Background: a robot servo has M2 threads in its front face only. This part gives it one that faces sideways, so that a plate can lie along its flank.

Requirements, measured from the edge where the pocket's floor meets the side of the case:

- The pocket is 5.5 mm wide and runs 5.5 mm inward. Its M2 thread is 2.8 mm inward.
- The new M2 thread points square to the side of the case, 2.8 mm below the edge. It must last through many refits.
- Fixing screw M2 x 5: head 3.5 x 1.3 mm, tip 3.5 to 4.2 mm below the pocket's floor.
- A rotating disc sweeps 2.9 mm above the floor.
- 30 N may pull the new thread away from the case in a stall.
- Four to a box: 200,000 a year.

The shape follows from the two threads: an L, with a foot in the pocket and a leg down the side of the case. Both are 2.5 mm thick and 5.2 mm wide, with rounded ends. The inner corner is sharp, so that the L sits tight on the case's edge.

The foot's 2.2 mm hole is counterbored 1.3 mm deep from above. The screw's head ends flush, 0.4 mm under the disc, and 1.2 mm of plastic stays under it. The leg has a 3 mm hole for a brass M2 nut, set hot, because a thread in plastic would not survive refits.

The counterbored section is the weakest: 30 x 3.9 / 1.9 = about 62 MPa with the full moment counted there. That asks for a glass-filled nylon, PA6-GF30.

It is injection moulded and parted along the middle of its width, with 0.5° draft to both sides. The two holes lie across the mould's opening and need side pins.

The part in CadQuery (millimetres):

```python
"""Short angle joint.

The origin is where the L's two outer faces would meet, halfway across its width.
The case's edge lies in the inner corner, at X = Y = 2.5; X runs inward over the pocket's floor, Y down the side of the case.
"""

import cadquery as cq

DRAFT = 0.5
JOINT_WIDTH, JOINT_T, JOINT_HOLE_D = 5.2, 2.5, 2.2  # fits the case's pockets and an M2 screw
JOINT_HEAD_D, JOINT_SEAT = 3.6, 1.2  # a counterbore sinks the screw's head, so that the rotating disc passes 0.4 over it
JOINT_NUT = (2, 3, 2.5)  # thread, outside, length
SHORT_LEG = 5.3
BEYOND = 10  # how far a cut runs out of the piece


def angle_joint(foot, foot_hole_d):
    """An L with round ends: a foot along X, and a leg along Y that carries a nut."""
    half = JOINT_WIDTH / 2
    joint = (
        cq.Workplane("XY")
        .moveTo(JOINT_T / 2, 0)
        .lineTo(foot + half + 1, 0)
        .lineTo(foot + half + 1, JOINT_T)
        .lineTo(JOINT_T, JOINT_T)
        .lineTo(JOINT_T, SHORT_LEG + half + 1)
        .lineTo(0, SHORT_LEG + half + 1)
        .lineTo(0, JOINT_T / 2)
        .tangentArcPoint((JOINT_T / 2, 0), relative=False)
        .close()
        .extrude(half, both=True, taper=DRAFT)
    )
    for plane, reach, hole_d in (("XZ", foot, foot_hole_d), ("YZ", SHORT_LEG, JOINT_NUT[1])):
        outline = (
            cq.Sketch()
            .push([(reach + half - BEYOND, 0)])
            .rect(2 * BEYOND, JOINT_WIDTH)
            .reset()
            .vertices()
            .fillet(half - 0.5)
            .reset()
            .push([(reach, 0)])
            .circle(hole_d / 2, mode="s")
            .reset()
        )
        joint = joint.intersect(cq.Workplane(plane).placeSketch(outline).extrude(2 * BEYOND, both=True))
    return joint


# counterbore in the foot's outer face
counterbore = (
    cq.Workplane("XZ")
    .center(SHORT_LEG, 0)
    .circle(JOINT_HEAD_D / 2)
    .extrude(JOINT_SEAT - JOINT_T)
)

result = angle_joint(SHORT_LEG, JOINT_HOLE_D).cut(counterbore)
```
